In a bag gripper, a plate on each side keeps the bag centred. Two posts hang from the frame to carry each plate.

- Take the underside of the frame bar as datum. Three loose rings, 20 mm across and 20 mm long each, fill the first 60 mm. The post follows, and the plate's upper face must lie 148 mm down.
- An M8 screw comes down through bar and rings, and enters the post by 15 mm.
- The plate is 2 mm thick, and is held from below by an M8 x 16 screw.
- Crews move rings to above the bar when bags get thicker, so the post must come off and go back with a hex key.
- A bearing block stands 30 mm from the post's axis.
- A swinging bag pushes each post sideways with up to 260 N at its lower end.
- 160 a year.

Subtracting 60 mm of rings from 148 leaves an 88 mm post. I saw it from 20 mm round 6061 bar, the diameter of the rings, so the stack bears on its full face and has no step to catch a bag. The bearing block is still 20 mm away.

The bag's 260 N acts 88 mm below the post's upper end and bends it with about 23,000 N·mm. Allowing for the threaded hole, the stress is near 30 N/mm², so aluminium is ample and keeps the gripper light.

Both ends are faced and tapped M8, 18 mm deep. The upper screw uses 15 mm and the lower one 14, and solid metal remains between the two holes. The ends are alike, so a crew changing rings can refit the post either way up.

CAD program (FreeCAD, mm):

```python
"""Guide post, upright, with its middle at the origin; the underside of the frame bar lies at z = 104."""

import FreeCAD as App
import Part
from FreeCAD import Vector

Z = Vector(0, 0, 1)
SIDES = (-1, 1)
PITCH = {3: 0.5, 4: 0.7, 5: 0.8, 6: 1, 8: 1.25, 10: 1.5, 12: 1.75, 16: 2, 18: 1}
TAP_DRILL = {3: 2.5, 4: 3.3, 5: 4.2, 6: 5, 8: 6.8, 10: 8.5, 12: 10.2, 16: 14, 18: 17}
LEAD_IN = 0.5
POST_D = 20
POST_L = 88


def drilled(shape, origin, normal, diameter, depth):
    return shape.cut(Part.makeCylinder(diameter / 2, depth, origin, normal * -1))


def tapped(shape, origin, normal, size, depth):
    """Blind threads, drilled three pitches deeper."""
    shape = drilled(shape, origin, normal, size, depth)
    return drilled(shape, origin, normal, TAP_DRILL[size], depth + 3 * PITCH[size])


def make_guide_post():
    post = Part.makeCylinder(POST_D / 2, POST_L, Vector(0, 0, -POST_L / 2))
    post = post.makeChamfer(LEAD_IN, [e for e in post.Edges if isinstance(e.Curve, Part.Circle)])
    for end in SIDES:
        post = tapped(post, Vector(0, 0, end * POST_L / 2), Z * end, 8, 18)
    return post


result = make_guide_post()
Part.show(result)
```
